This is the last wheel in the gear train of a walking solar toy, and it turns the axle that carries both cranks. If it slips, the robot stops.
- Axle seat: steel, knurled, 2.8 mm across and 2.4 long, with a 0.3 mm lead-in toward the case, ending at a 4 mm flange. Measure from the flange's face toward the case.
- Driver: a 10-tooth pinion on a parallel shaft 9.55 mm away, module 0.4, 20°, shifted +0.25, reaching to 2.35 mm.
- Room: the other shaft's 4.2 mm boss starts at 2.5 mm, and the case at 2.75.
- Torque: 3.8 mN m at 40 rpm, 13 mN m stalled.
- It is fitted once, at the factory, and runs dry.
- Quantity: 100,000 a year.

With a 10-tooth driver at this distance, the wheel has 38 teeth. It is injection moulded in acetal, which needs no grease and has enough give to be pressed over a knurl.

The bore is 2.75 mm on the 2.8 seat. That stretches it by 1.8 %, and the knurl bites in: 13 mN m at a radius of 1.4 mm is 9.3 N round the seat. A wheel 1.5 mm wide would grip only part of the knurl, so a 4.6 mm hub covers the full 2.4 mm. The lead-ins of bore and seat take 0.3 mm at either end, which leaves 1.8 mm to grip. The hub's end meets the flange, which sets the gear's place without a gauge.

The teeth sit from 0.55 to 2.05 mm, inside the pinion's length and clear of the other shaft's boss. At stall they carry 13 / 7.6 = 1.7 N. The wheel's negative shift and the backlash leave a tooth 0.63 mm thick at its root. With the whole load at the tip, 0.9 mm up, it bends with 6 × 1.7 × 0.9 / (1.5 × 0.63²) = 15 MPa, about a quarter of acetal's yield stress.

The part in build123d (millimetres):

```python
"""Output gear."""

from functools import cache
from math import acos, copysign, cos, pi, radians, sin, tan
from build123d import *

LEAD = 0.3
DRAFT = 0.6
MODULE, PRESSURE, SHIFT, BACKLASH = 0.4, 20, 0.25, 0.1  # the backlash comes off the wheels
AXLE_WHEEL_T = 38
GEAR_W = 1.5
OUTPUT_Z = -7.9
THIRD_Z = -4.6
OVERHANG, END_FLOAT = 0.3, 0.15  # of a pinion past the wheel that it drives; between two gears
OUTPUT_HUB_D = 4.6
SEAT_D = 2.8
SEAT_L = 2.4
SEAT_TIGHT = 0.05
FLANGE_T = 0.8
FLANGE_Z = THIRD_Z - OVERHANG - END_FLOAT - FLANGE_T


def turned(*outline):
    """The solid that an outline of (radius, z) sweeps about Z."""
    with BuildPart() as body:
        with BuildSketch(Plane.XZ):
            Polygon(*outline, align=None)
        revolve(axis=Axis.Z)
    return body.part


def flank(d, start, end, draft, land):
    """(radius, z) along a pin or hole: parallel over the land that grips, then drafted."""
    way, length = copysign(1, end - start), abs(end - start)
    land = min(land, length)
    bend = [(d / 2, start + way * land)] if 0 < land < length else []
    return way, [(d / 2, start), *bend, (d / 2 - (length - land) * tan(radians(draft)), end)]


def pin(d, root, tip, draft=DRAFT, lead=LEAD, land=0.0):
    """A post along Z, d across at its root, with a lead-in at its tip."""
    way, (*side, (r, _)) = flank(d, root, tip, draft, land)
    end = [(r, tip - way * lead), (r - lead, tip)] if lead else [(r, tip)]
    return turned((0, root), *side, *end, (0, tip))


def bore(d, mouth, floor, draft=0.0, lead=LEAD, land=0.0):
    """A cored hole along Z, d across at its mouth, with a lead-in there."""
    way, (first, *side) = flank(d, mouth, floor, draft, land)
    start = [(d / 2 + lead, mouth), (d / 2, mouth + way * lead)] if lead else [first]
    return turned((0, mouth), *start, *side, (0, floor))


def involute(angle):
    return tan(angle) - angle


def half_tooth(teeth, shift, r):
    """Half the angle that a tooth fills at radius r."""
    pitch, alpha = MODULE * teeth / 2, radians(PRESSURE)
    thick = MODULE * (pi / 2 + 2 * shift * tan(alpha)) - (BACKLASH if shift < 0 else 0)
    return thick / (2 * pitch) + involute(alpha) - involute(acos(min(1, pitch * cos(alpha) / r)))


def gear_outline(teeth, shift):
    """Involute teeth, one of them on +X."""
    pitch = MODULE * teeth / 2
    root, tip = pitch - MODULE * (1.25 - shift), pitch + MODULE * (1 + shift)
    start = max(root, pitch * cos(radians(PRESSURE)))

    def at(r, way, tooth=0):
        angle = 2 * pi * tooth / teeth + way * half_tooth(teeth, shift, r)
        return (r * cos(angle), r * sin(angle))

    with BuildLine() as tooth:
        for way in (-1, 1):
            ThreePointArc(*[at(r, way) for r in (start, (start + tip) / 2, tip)])
            if start > root:
                Line(at(root, way), at(start, way))
        Line(at(tip, -1), at(tip, 1))
        Line(at(root, 1), at(root, -1, 1))
    return Face(Wire([place * edge for place in PolarLocations(0, teeth).locations for edge in tooth.edges()]))


def teeth_between(teeth, shift, start, end):
    with BuildPart() as gear:
        extrude(Pos(Z=start) * gear_outline(teeth, shift), amount=end - start, dir=(0, 0, 1))
    return gear.part


@cache
def make_output_gear():
    """Pressed onto the axle's knurl, home against the flange, whose face is at z = -5.85; the case lies toward -Z."""
    with BuildPart() as gear:
        add(teeth_between(AXLE_WHEEL_T, -SHIFT, OUTPUT_Z, OUTPUT_Z + GEAR_W))
        add(pin(OUTPUT_HUB_D, FLANGE_Z - SEAT_L, FLANGE_Z, draft=0, lead=0))
        add(bore(SEAT_D - SEAT_TIGHT, FLANGE_Z, FLANGE_Z - SEAT_L), mode=Mode.SUBTRACT)
    return gear.part


result = make_output_gear()
```
